- Drives the first gear of a micro servo from its motor; 300,000 a year.
- Datum: the motor's front face. The 0.8 mm shaft reaches 3.1 mm. A raised knurl, 0.86 mm over 12 ridges, runs from 1.1 to 1.9 mm. The motor's nose ends at 0.5 mm.
- Mating wheel: 34 teeth, module 0.15, 20° pressure angle, profile shift -0.35, 5.34 mm across. Its axis is 3.32 mm away and its face lies from 2.25 to 3.05 mm, and can float 0.05 mm down or 0.1 mm up.
- Reduction 3.4:1.
- Motor and pinion go in together through a 2.62 mm bore.
- 30,000 rpm unloaded, 0.34 N mm at stall, greased.

A 3.4:1 step to 34 teeth sets 10 teeth. With a profile shift of +0.35 they match the wheel at 3.30 mm, and the real centre distance adds 0.02 mm of play.

At this size only 0.2 mm of rim remains between bore and tooth root, too little to press over a knurl. I therefore put a plain hub, 2.4 mm across and 1 mm long, below the teeth. The knurl bites there, in a wall of 0.8 mm. Under the teeth the 0.79 mm bore is only 0.01 mm tight, enough to centre them. The hub still passes the 2.62 mm bore.

The teeth are 1.05 mm long and cover the wheel's 0.8 mm face, or 0.7 mm of it when the wheel floats up. Tooth force is 0.34 / 0.75 = 0.45 N, which acetal carries easily. It also runs well against another plastic gear in grease. The part is moulded in a spark-eroded insert, with its gate on the hub's face, 0.5 mm clear of the nose.

The model, in FreeCAD:

```python
"""Motor pinion. The shaft's knurl bites into the hub; the thin rim under the teeth is only centred.

The hub's free face lies on z = 0, 1 mm in front of the motor's front face; the teeth point away from the motor.
"""

import math
import FreeCAD as App
import Part
from FreeCAD import Vector

LEAD_IN = 0.1
MODULE = 0.15
PINION_TEETH = 10
PINION_SHIFT = 0.35  # profile shift in modules
DEDENDUM = 1.35  # in modules
PINION_TIP_D = 1.9
PRESSURE_ANGLE = 20
MOTOR_PINION_FACE = 1.05
MOTOR_PINION_BORE = 0.79
MOTOR_HUB_D = 2.4
MOTOR_HUB_H = 1


def polar(radius, angle):
    return Vector(radius * math.cos(math.radians(angle)), radius * math.sin(math.radians(angle)), 0)


def involute(angle):
    return math.tan(angle) - angle


def gear_outline(module, teeth, shift, dedendum, tip_r):
    """Involute teeth with rounded roots, one of them on +x."""
    alpha = math.radians(PRESSURE_ANGLE)
    base_r, root_r = module * teeth / 2 * math.cos(alpha), module * (teeth / 2 + shift - dedendum)
    foot_r = max(base_r, root_r + 0.25 * module)
    thickness = math.pi / 2 + 2 * shift * math.tan(alpha)

    def half_angle(radius):
        roll = math.acos(min(base_r / radius, 1))
        return math.degrees(thickness / teeth + involute(alpha) - involute(roll))

    flank = [(r, half_angle(r)) for r in (foot_r, (foot_r + tip_r) / 2, tip_r)]
    pitch = 360 / teeth
    rising, falling = [polar(r, -a) for r, a in flank], [polar(r, a) for r, a in reversed(flank)]
    tooth = [
        Part.Arc(*rising).toShape(),
        Part.makeLine(rising[-1], falling[0]),
        Part.Arc(*falling).toShape(),
        Part.Arc(falling[-1], polar(root_r, pitch / 2), polar(foot_r, pitch - flank[0][1])).toShape(),
    ]
    edges = [edge.rotated(Vector(0, 0, 0), Vector(0, 0, 1), k * pitch) for k in range(teeth) for edge in tooth]
    return Part.Face(Part.Wire(edges))


teeth = gear_outline(MODULE, PINION_TEETH, PINION_SHIFT, DEDENDUM, PINION_TIP_D / 2)
teeth.translate(Vector(0, 0, MOTOR_HUB_H))

pinion = Part.makeCylinder(MOTOR_HUB_D / 2, MOTOR_HUB_H)
pinion = pinion.fuse(teeth.extrude(Vector(0, 0, MOTOR_PINION_FACE))).removeSplitter()
pinion = pinion.cut(Part.makeCylinder(MOTOR_PINION_BORE / 2, MOTOR_HUB_H + MOTOR_PINION_FACE))
# Eases the mouth of the bore
pinion = pinion.cut(Part.makeCone(MOTOR_PINION_BORE / 2 + LEAD_IN / 2, MOTOR_PINION_BORE / 2, LEAD_IN))

result = pinion.removeSplitter()
Part.show(result)
```
